Air and vacuum hoses enter a machine's base through a slot of 130 × 30 mm in its left side. Inside, driven rods and a yoke move with up to 1,000 N and come within 37 mm of the sheet. Design the shield that closes the slot to fingers and still lets the hoses in.

Positions are from the slot's middle, first toward the rear, then up:

- M4 studs stand on the sheet's inner face at (±73, +12) and (±30, −23).
- A sleeved bundle of four 6 mm hoses passes at (−23, +2), in a grommet for a 22 mm hole.
- Single 6 mm hoses pass at (5, +2) and (27, +2), in grommets for 9 mm holes.
- The sheet's upper edge is 22 above the slot's middle, and the shield must stay below it.
- All three grommets are made for a 3 mm panel.
- It must not crack when someone pushes at it.
- Quantity: 100 a year.

Polycarbonate was chosen because it gives under a push and doesn't splinter. The shield is cut flat from clear 3 mm sheet, the thickness that the grommets grip, and 100 a year need no tool for it.

- It measures 162 × 52 and overlaps the slot by 16 mm at both ends and below. Above it overlaps by only 6, as the sheet's edge is near. The shield's middle therefore lies 5 mm below the slot's.
- Its four 5 mm holes leave 1 mm of play on the M4 studs. The upper pair stands beyond the slot's ends and the lower pair beneath it, so no stud is in the hoses' way.
- One 22 mm and two 9 mm holes take the grommets, which fill what the hoses leave open. At least 12 mm of sheet remains between neighbouring holes.
- The corners have a radius of 5.

The part in build123d (millimetres):

```python
"""Hose shield, through which the hoses enter. The origin is the shield's middle, 5 mm below the slot's, on the face
that lies against the sheet (the skirt); x points to the rear, y up and z into the machine."""

from build123d import *

UP = (0, 0, 1)
RIGHT = (1, 0, 0)
BACK = (0, 1, 0)
SIDES = (1, -1)  # right, left
G18 = (9.73, 0.907)
DEPTH = 310
FOOT_H = 10
SKIRT_H, SKIRT_T = 96, 2
BASE_T = 2  # the plate that closes the skirt from below
SKIRT_Z = FOOT_H + BASE_T
FLOOR_Z = SKIRT_Z + SKIRT_H + SKIRT_T
SHIELD_SIZE, SHIELD_T, SHIELD_Z = (162, 52), 3, 81  # the last is the height of its middle above the bench
SHIELD_STUDS = [(s * u, v) for s in SIDES for u, v in ((73, 17), (30, -18))]
BUNDLE_GROMMET, HOSE_GROMMET = (15, 22), (6, 9)  # bore and hole, in the left shield
SMALL_PORTS = [(-145, 160), (-145, 182)]
FLOOR_HOSE_CLIP = (-135, 132)
FLOOR_ELBOW = {"thread": G18, "tube": 6, "body": 10.5, "rise": 22, "reach": 17}
HOSE_ENTRIES = [(FLOOR_HOSE_CLIP[1], BUNDLE_GROMMET), *[(y, HOSE_GROMMET) for _, y in SMALL_PORTS]]  # cylinders, sensing, vent
HOSE_ENTRY_Z = FLOOR_Z - FLOOR_ELBOW["rise"]
ON_BASE = (Align.CENTER, Align.CENTER, Align.MIN)


def facing(at, way, x=None):
    """A place at a point, with its z along a way."""
    return Plane(at, x_dir=x or (BACK if abs(way[0]) > 0.9 else RIGHT), z_dir=way).location


def holes(points, way, d, depth):
    with Locations(*[facing(at, way) for at in points]):
        Cylinder(d / 2, depth, align=ON_BASE, mode=Mode.SUBTRACT)


def rounded(place, w, h, r):
    with BuildSketch() as sketch:
        if 2 * r < min(w, h):
            RectangleRounded(w, h, r)
        else:
            SlotOverall(max(w, h), min(w, h), rotation=90 * (h > w))
    return place * sketch.sketch


def pad(at, way, w, h, r, length, mode=Mode.ADD):
    """A rounded rectangle or slot, extruded along a way."""
    extrude(rounded(facing(at, way), w, h, r), length, dir=way, mode=mode)


def make_slot_shield():
    """Keeps fingers that enter the skirt's slot from the yokes."""
    with BuildPart() as part:
        pad((0, 0, 0), UP, *SHIELD_SIZE, 5, SHIELD_T)
        holes([(u, v, 0) for u, v in SHIELD_STUDS], UP, 5, SHIELD_T)
    return part.part


with BuildPart() as part:
    add(make_slot_shield())
    for y, (_, hole) in HOSE_ENTRIES:
        holes([(y - DEPTH / 2, HOSE_ENTRY_Z - SHIELD_Z, 0)], UP, hole, SHIELD_T)

result = part.part
```
